This holder carries one soft finger of a gripper and swings it between 24° inward and 36° outward. The datum is its inner pivot, an M3 bolt through a carrier arm 19.4 mm wide with a knuckle of 5 mm radius. The outer pivot, 25 mm away, sits in a link's fork with a 20 mm gap. The finger's root is 27.4 mm long, 20 mm wide and 10 mm high, with two 3.2 mm cross holes 12 mm apart and 5 mm above its underside. That underside lies 6.5 mm above the line of the pivots and its middle 8.6 mm out, with a second place 6 mm further out. The finger is loaded with 10 N, 39 mm above its underside. At 36° outward the holder must stop against the link's web, whose end lies 6 mm from the outer pivot, with 400 N at a stall; link and pivot line then stand at 122.5°. 400 a year, indoors.

A fork is needed at the inner pivot and a tongue at the outer one, and the finger wants support on both sides. Two 5 mm cheeks, 20 mm apart, do the first and the last: they straddle the carrier's arm and hold the finger's root over its full 10 mm. Between them a body forms the seat at 6.5 mm and runs out as a 19.4 mm tongue. It starts 6.2 mm from the inner pivot, to clear the knuckle's 5 mm radius.

The tongue's underside has a heel, angled so that it lands flat on the web's end at 36°. Flat contact spreads the 400 N of a stall. The cheeks are cut back at the outer end to make room for the link.

Four cross holes at 6 mm pitch serve both finger places with the same two bolts. Pockets at the inner pivot seat its bolt head and lock nut.

The piece is printed in PETG on its underside with the cheeks upright. All cross holes are then drilled in line.

The part in FreeCAD (millimetres):

```python
"""Finger holder."""

import FreeCAD as App
import Part
from FreeCAD import Vector
from math import asin, cos, degrees, radians, sin, sqrt, tan

PIVOT_HOLE = 3.2  # an M3 bolt runs in it
NUT = {2: (4, 1.6), 3: (5.5, 2.4)}  # ISO 4032: across flats, height
TRAP_PLAY = 0.3  # of a nut in its pocket
PIVOT_GRIP = 25.4  # between the floors of the pockets for head and lock nut, which is only run up snug
LEAD_IN, EDGE_BREAK = 0.5, 0.3
BASE_PIVOT_X = 40
CARRIER_PIVOT_X = 21
LINK_L = 20
HOLDER_L = 25
STOP_TILT = 36  # of the holders when their heels land on the links, 29 degrees before dead centre, which leaves the prints room to give under a stall
TONGUE_W, FORK_GAP = 19.4, 20  # every pivot is a tongue in a fork
EYE_R = 6  # of links and holders
STOP_LEAN = degrees(asin((CARRIER_PIVOT_X + HOLDER_L * cos(radians(STOP_TILT)) - BASE_PIVOT_X) / LINK_L))
WEB_CLEAR = 6
HOLDER_W = 30
HOLDER_SEAT, CHEEK_TOP = 6.5, 16.5
CHEEK_INNER_X, CHEEK_OUTER_X, CHEEK_NECK = -2, 25.7, (-4.2, 6.5)
CHEEK_RELIEF = [(9.2, -EYE_R), (18.8, 6.3), (CHEEK_OUTER_X, 11.6)]  # room for the link
BODY_FROM = 6.2  # room for the carrier's knuckle
HEEL_ANGLE = 90 - STOP_TILT + STOP_LEAN  # from the holder's x down to the link, at the open stop
HOLE_PITCH, HOLE_FIRST_X, HOLE_Z = 6, 2.6, 11.5  # four holes give the finger two places
HOLDER_HOLES = [(HOLE_FIRST_X + k * HOLE_PITCH, HOLE_Z) for k in range(4)]


def prism(points, width):
    """A profile of (x, z) points, extruded along y to both sides of the middle."""
    corners = [Vector(x, -width / 2, z) for x, z in points]
    return Part.Face(Part.makePolygon(corners + corners[:1])).extrude(Vector(0, width, 0))


def nut_trap(d, y, margin=0):
    """The outline of a hexagon across the pivot bolts at y, with a corner along z."""
    radius = ((NUT[d][0] + TRAP_PLAY) / 2 + margin) / cos(radians(30))
    corners = [Vector(radius * cos(radians(a)), y, radius * sin(radians(a))) for a in range(90, 450, 60)]
    return Part.makePolygon(corners + corners[:1])


def pivot_bore(width):
    """The hole of a cross bolt, along y, with a lead-in at each face."""
    radius, half = PIVOT_HOLE / 2, width / 2
    y_dir = Vector(0, 1, 0)
    bore = Part.makeCylinder(radius, width - 2 * EDGE_BREAK, Vector(0, EDGE_BREAK - half, 0), y_dir)
    return bore.multiFuse([
        Part.makeCone(radius + EDGE_BREAK, radius, EDGE_BREAK, Vector(0, -half, 0), y_dir),
        Part.makeCone(radius, radius + EDGE_BREAK, EDGE_BREAK, Vector(0, half - EDGE_BREAK, 0), y_dir),
    ])


def pivot_pockets(width):
    """Hexagon pockets in both faces of a fork, for the lock nut and the bolt's head."""
    floor, rim = -PIVOT_GRIP / 2, EDGE_BREAK - width / 2
    pocket = Part.Face(nut_trap(3, floor)).extrude(Vector(0, rim - floor, 0))
    flare = Part.makeLoft([nut_trap(3, rim), nut_trap(3, -width / 2, EDGE_BREAK)], True, True)
    pocket = pocket.fuse(flare)
    return [pocket, pocket.mirror(Vector(0, 0, 0), Vector(0, 1, 0))]


slant, corner = EYE_R * sqrt(0.5), EYE_R * tan(radians(22.5))
along, across = cos(radians(HEEL_ANGLE)), sin(radians(HEEL_ANGLE))
heel_x, heel_z = HOLDER_L + WEB_CLEAR * along + EYE_R * across, EYE_R * along - WEB_CLEAR * across
heel = [(heel_x - (heel_z + EYE_R) * across / along, -EYE_R), (heel_x, heel_z), (heel_x, HOLDER_L + 2 * slant - heel_x)]

# Two cheeks, round the carrier's arm and the finger's root
outline = [(-slant, -slant), (-corner, -EYE_R), *CHEEK_RELIEF, (CHEEK_OUTER_X, CHEEK_TOP), (CHEEK_INNER_X, CHEEK_TOP), CHEEK_NECK, (-slant, slant)]
outline = [Vector(x, -HOLDER_W / 2, z) for x, z in outline]
eye = Part.Arc(outline[-1], Vector(-EYE_R, -HOLDER_W / 2, 0), outline[0]).toShape()
cheek = Part.Face(Part.Wire(Part.makePolygon(outline).Edges + [eye]))
holder = cheek.extrude(Vector(0, HOLDER_W, 0))
top_corners = [e for e in holder.Edges if e.BoundBox.ZMin > CHEEK_TOP - 0.01 and e.BoundBox.YLength > 1]
holder = holder.makeFillet(1, top_corners)

half = [(FORK_GAP / 2, -EYE_R), (FORK_GAP / 2, CHEEK_TOP - LEAD_IN), (FORK_GAP / 2 + LEAD_IN, CHEEK_TOP)]
gap = [Vector(-2 * HOLDER_L, y, z) for y, z in half + [(-y, z) for y, z in half[::-1]]]
holder = holder.cut(Part.Face(Part.makePolygon(gap + gap[:1])).extrude(Vector(4 * HOLDER_L, 0, 0)))

# The body between them: the finger stands on it, and its end is the tongue that the link holds. The heel's underside lands flat on the link's web
body = prism([(BODY_FROM, -EYE_R), *heel, (HOLDER_L + 2 * slant - HOLDER_SEAT, HOLDER_SEAT), (BODY_FROM, HOLDER_SEAT)], TONGUE_W)
root = prism([(BODY_FROM, -EYE_R), *CHEEK_RELIEF[:2], (CHEEK_RELIEF[1][0], HOLDER_SEAT), (BODY_FROM, HOLDER_SEAT)], FORK_GAP)
holder = holder.multiFuse([body, root]).removeSplitter()

# Two pivots, and the row of holes for the finger
holder = holder.cut(pivot_bore(PIVOT_GRIP))
for pocket in pivot_pockets(HOLDER_W):
    holder = holder.cut(pocket)
holder = holder.cut(pivot_bore(TONGUE_W).translated(Vector(HOLDER_L, 0, 0)))
for x, z in HOLDER_HOLES:
    holder = holder.cut(pivot_bore(HOLDER_W).translated(Vector(x, 0, z)))

result = holder
Part.show(result)
```
